The steel core of an eight-pole motor rotor is built from 180 of these, or 2.16 million a year, in two packs of 45 mm whose magnet rows stand 7.5 degrees apart. About the shaft's axis, each row has eight glued magnets spanning 41 degrees each, with an inner radius of 20.05 mm; the shaft is 25.04 mm across with a single straight groove 4.5 mm wide and its floor 10.75 mm from the axis, and the brass ring at each end has 3.5 mm holes on a 36 mm circle, midway between poles. The rotor passes 15 N m at peak, turns at 4,700 rpm and carries changing flux.

At 2.16 million a year one progressive die has to make every sheet, for both packs. The sheet is 0.5 mm M400-50A, 40 mm across, with a 25 mm bore that presses on the shaft.

- A 4.4 mm tab runs in the shaft's groove. It sits 3.75 degrees off a pole, so a sheet turned over puts its poles 7.5 degrees away. That makes the second row with no second tool.
- Eight ribs, 1.2 mm wide and 0.7 mm high, stand in the 1.4 mm gaps between magnets and space them for gluing.
- Four pegs, 2 mm across and 0.25 mm high, are half-sheared from each sheet after a pack's first and press into the sheet before it, so the die stacks the sheets itself. They lie midway between poles, 4 mm clear of the holes under the poles. With pegs on every sheet, each pack would also lock onto the one before it, and the die would deliver one endless stack. So the die has punches that switch over for the first sheet of each pack, one in 90, and pierce the four places right through, 1.985 mm across. That sheet lies against the end ring, which then has no pegs to clear.
- Eight 3.5 mm holes lie under the poles, where little flux runs.

CAD program (OpenSCAD, mm):

```openscad
// Rotor lamination. Ribs between the poles space the magnets; the tab lies half the skew off a pole, so that sheets turned over make the second row.

$fn = 96;

SHEET = 0.5;
POLES = 8;
ROW_SKEW = 7.5;
CORE_D = 40;
CORE_BORE = 25;
POLE_RIB_W = 1.2;
POLE_RIB_H = 0.7;
TAB_W = 4.4;
TAB_R = 11;
// under the poles, where little flux runs
CORE_HOLE_CIRCLE = 32;
CORE_HOLE = 3.5;
// half-sheared pegs, by which the die joins the sheets of a row into a pack
PEGS = 4;
PEG_R = 17.6;
PEG_D = 2;
PEG_H = 0.25;
PEG_FIT = 0.015;

eps = 0.01;


module polar(radius, count, start = 0) {
    for (k = [0 : count - 1])
        rotate(start + k * 360 / count)
            translate([radius, 0])
                children();
}

module rounded_rectangle(size, r) {
    offset(r = r)
        offset(delta = -r)
            square(size, center = true);
}

module core_bore() {
    difference() {
        circle(d = CORE_BORE, $fn = 360);
        polar(TAB_R + TAB_W / 2, 1, ROW_SKEW / 2)
            rounded_rectangle([TAB_W, TAB_W], 0.3);
    }
}

module peg_places() {
    polar(PEG_R, PEGS, 180 / POLES)
        children();
}

module rotor_outline() {
    circle(d = CORE_D, $fn = 360);
    polar(CORE_D / 2, POLES, 180 / POLES)
        rounded_rectangle([2 * POLE_RIB_H, POLE_RIB_W], 0.3);
}

// The first sheet of a pack is pierced where the others have pegs, so that it doesn't lock onto the pack before.
module rotor_lamination(first = false) {
    difference() {
        union() {
            linear_extrude(SHEET)
                difference() {
                    rotor_outline();
                    core_bore();
                    polar(CORE_HOLE_CIRCLE / 2, POLES)
                        circle(d = CORE_HOLE);
                }
            if (!first)
                peg_places()
                    translate([0, 0, -PEG_H])
                        cylinder(d = PEG_D, h = PEG_H + eps);
        }
        peg_places()
            translate([0, 0, first ? -eps : SHEET - PEG_H])
                cylinder(d = PEG_D - PEG_FIT, h = SHEET + 2 * eps);
    }
}


// 89 sheets in 90; the other, against the end ring, has first = true
rotor_lamination();
```
